We need the layer that fixes a rigid keypad circuit to the floor of its recess in a plastic housing. The circuit is FR-4, 164.4 × 260.4 mm; the housing is ABS. They are joined at about 25 °C and used from 15 to 35 °C, and the bond must put up with their different growth. Key presses of up to 25 N pass through it.

Take the display window's middle as datum, x forward, y across. The recess is 165.6 × 261.6. A raised land, 104.6 × 169.5 with 3.5 mm corners, centred at (−2.26, 1.49), and two 19 mm collars at (−3, ±107) stand up through the circuit. The circuit's lead drops through a 10 × 16 slot in the floor, centred at (38, −104), long side across. At most 0.4 mm of height is free. Yearly need: 1,500.

Growth decides the thickness. ABS grows about 65 millionths per kelvin more than FR-4, so at the corners, 154 mm from the middle, a 10 K change shifts one against the other by 154 × 10 × 0.000065 = 0.10 mm. In a 0.05 mm adhesive that would be a shear of 200%. At 0.25 mm it is about 40%, which a soft acrylic follows.

So this is soft acrylic adhesive on both faces of a very thin polyester film, 0.25 mm in all, cut on a steel-rule die. It covers the circuit's back except at the lead, so that a key press is carried straight down to the housing.

The outline equals the circuit's. The central opening is 105.4 × 173.3 mm and clears the raised land by at least 0.4 mm; the collar holes are 19.8 mm, also 0.4 mm clear. A 10 × 16 mm slot with 2 mm corners matches the one in the floor.

CAD program (CadQuery, mm):

```python
"""Keypad backing."""

import cadquery as cq

DISPLAY = (100, 164.9)
DISPLAY_AT = (-2.26, 1.49)  # the outline's middle from the active area's middle
POCKET_PLAY = 0.3
POCKET_WALL = 2
KEYPAD = (165, 261)
KEYPAD_R = 1.5
BACKING_T = 0.25  # soft acrylic adhesive, thick enough to let the shell grow against the circuit
LEAD_AT, LEAD_SLOT = (38, -104), (10, 16)  # the keypad's plug
KNOBS = [(-3, -107), (-3, 107)]
DAM_D = 19
DAM_PLAY = 0.4


def grown(size, margin):
    return size[0] + 2 * margin, size[1] + 2 * margin


def rounded_plate(size, radius, thickness, at=(0, 0)):
    return cq.Workplane("XY").center(*at).rect(*size).extrude(thickness).edges("|Z").fillet(radius)


def inner_layer(thickness):
    """One of the keypad's hidden layers: they pass round the display and the collars under the knobs."""
    window = rounded_plate(
        grown((DISPLAY[0], DISPLAY[1] + 2 * DISPLAY_AT[1]), POCKET_PLAY + POCKET_WALL + 0.4),
        3.9,
        thickness,
        at=(DISPLAY_AT[0], 0),  # symmetric about the x axis, but the lead's slot lets the backing lie only one way up
    )
    collars = cq.Workplane("XY").pushPoints(KNOBS).circle(DAM_D / 2 + DAM_PLAY).extrude(thickness)
    return rounded_plate(grown(KEYPAD, -0.3), KEYPAD_R, thickness).cut(window).cut(collars)


backing = inner_layer(BACKING_T).cut(rounded_plate(LEAD_SLOT, 2, BACKING_T, at=LEAD_AT))

result = backing
```
